Flange bearings are screwed to the outside of a closed steel post with a 6 mm wall, and nobody can hold a nut inside. This part gives two M14 screws their thread, 105 mm apart on a vertical line 52.5 mm to one side of the shaft axis. The screws reach 18.5 mm past the wall's inner face and are tightened to about 46 kN each. Midway between them, level with the shaft axis, the wall has a 10 mm hole for a plug weld. A 60 mm opening surrounds the shaft axis, the post's side wall is 16.5 mm beyond the screw line, and a gear wheel needs everything beyond 19 mm from the wall. The part also carries the edge of a 3 mm grease floor, whose top lies 68 mm below the shaft axis. Four go in each stand, so 800 a year.

Loose nuts would turn and fall into the gear, so one bar carries both threads. It is 15 mm thick, a little more than the screw's diameter, which gives enough thread for the 46 kN and stays inside the 19 mm limit. The screws come through by 3.5 mm.

At 25 mm wide it clears both the 60 mm opening and the side wall. Its length of 136 mm puts the lower end 68 mm below the shaft axis, exactly where the grease floor is tacked on.

The blank is laser-cut from S355 plate with 4 mm corner radii, then drilled and tapped; a laser-cut hole would be a poor start for a thread. Two screws hold the strip against the wall while a plug weld is made at its middle, 52.5 mm from the centre of either thread, so the heat stays away from them.

CAD program (CadQuery, mm):

```python
"""Spindle nut strip. The origin is midway between the threads, level with the shaft axis and 52.5 mm to its side; y is up, and the face at z = 15 lies against the wall."""

import cadquery as cq

UCF209 = dict(side=137, bolts=105, hole=16, flange=18, hub=106, high=38, bore=45, ring=56.8, start=3, end=52.2, grub=8, grub_l=6, grub_at=44.2)
BIG_BOLT = 14
BIG_SEAT = dict(unit=UCF209, opening=60, bolt=BIG_BOLT, hole=15, strip=(25, 136, 15), pins=(52, 58))
STRIP_R = 4
seat = BIG_SEAT

width, length, thick = seat["strip"]
bolts = seat["unit"]["bolts"]

result = (
    cq.Workplane("XY")
    .box(width, length, thick, centered=(True, True, False))
    .edges("|Z")
    .fillet(STRIP_R)
    .faces(">Z")
    .workplane(origin=(0, 0, thick))
    .pushPoints([(0, -bolts / 2), (0, bolts / 2)])
    .hole(seat["bolt"])
)
```
